- Keeps a fingertip off the hot wire of a lid's lifting ring, and makes the ring stay upright when it is turned up.
- Datum: the middle of the ring's hinge side.
- The ring is 2 mm steel wire, 27 mm wide and 17 mm high on its centre line, with corners of 2.5 mm radius at the hinge and 9 mm at the bow.
- A clip 21 mm wide sits over the middle of the hinge side and holds the wire's axis 2 mm above the lid. The wire must turn freely in it.
- Folded, the ring lies under handles that pass 6.1 mm above the lid.
- Steam at 100 °C, food, washing-up.
- 50,000 a year.

The cover needs to insulate and also to rub on the lid, so I use silicone, which stands the steam and gives under pressure. It is moulded round the finished ring, which the mould holds by its bare hinge side.

The outside diameter is 4.6 mm. Its radius of 2.3 mm is 0.3 mm more than the wire's height above the lid, so the cover's ends are squeezed against the sheet. That friction is meant to hold the ring up; it is to be tested. Folded, the cover still lies below the handles.

The wall is an even 1.3 mm, parted in the ring's plane. The cover stops 0.2 mm short of the clip on each side and leaves the wire bare between, so the steel turns in the clip without dragging silicone along.

The model, in FreeCAD:

```python
"""Ring cover."""

import FreeCAD as App
import Part
from FreeCAD import Vector

END_PLAY = 0.2
RING_WIRE, COVER_D = 2, 4.6
RING_W, RING_H, RING_R, RING_CORNER = 27, 17, 9, 2.5
CLIP_W = 21


def ring_line(gap):
    """The ring's centre line, open by gap in the middle of its axle."""
    x, waist = RING_W / 2, RING_H - RING_R - 1
    corner_x, shoulder_x = x - RING_CORNER, x - RING_R
    shoulder_y = RING_H - RING_R
    up = Vector(0, 0, 1)
    return Part.Wire([
        Part.makeLine(Vector(gap / 2, 0, 0), Vector(corner_x, 0, 0)),
        Part.makeCircle(RING_CORNER, Vector(corner_x, RING_CORNER, 0), up, 270, 360),
        Part.makeLine(Vector(x, RING_CORNER, 0), Vector(x, waist, 0)),
        Part.makeLine(Vector(x, waist, 0), Vector(x, shoulder_y, 0)),
        Part.makeCircle(RING_R, Vector(shoulder_x, shoulder_y, 0), up, 0, 90),
        Part.makeLine(Vector(shoulder_x, RING_H, 0), Vector(-shoulder_x, RING_H, 0)),
        Part.makeCircle(RING_R, Vector(-shoulder_x, shoulder_y, 0), up, 90, 180),
        Part.makeLine(Vector(-x, shoulder_y, 0), Vector(-x, waist, 0)),
        Part.makeLine(Vector(-x, waist, 0), Vector(-x, RING_CORNER, 0)),
        Part.makeCircle(RING_CORNER, Vector(-corner_x, RING_CORNER, 0), up, 180, 270),
        Part.makeLine(Vector(-corner_x, 0, 0), Vector(-gap / 2, 0, 0)),
    ])


def sweep_circle(path, start, diameter):
    """A round bar of the given diameter along path."""
    profile = Part.Wire([Part.makeCircle(diameter / 2, start, Vector(1, 0, 0))])
    return path.makePipeShell([profile], True, False, 1)


gap = CLIP_W + 2 * END_PLAY
path = ring_line(gap)
start = Vector(gap / 2, 0, 0)
cover = sweep_circle(path, start, COVER_D).cut(sweep_circle(path, start, RING_WIRE))

result = cover
Part.show(result)
```
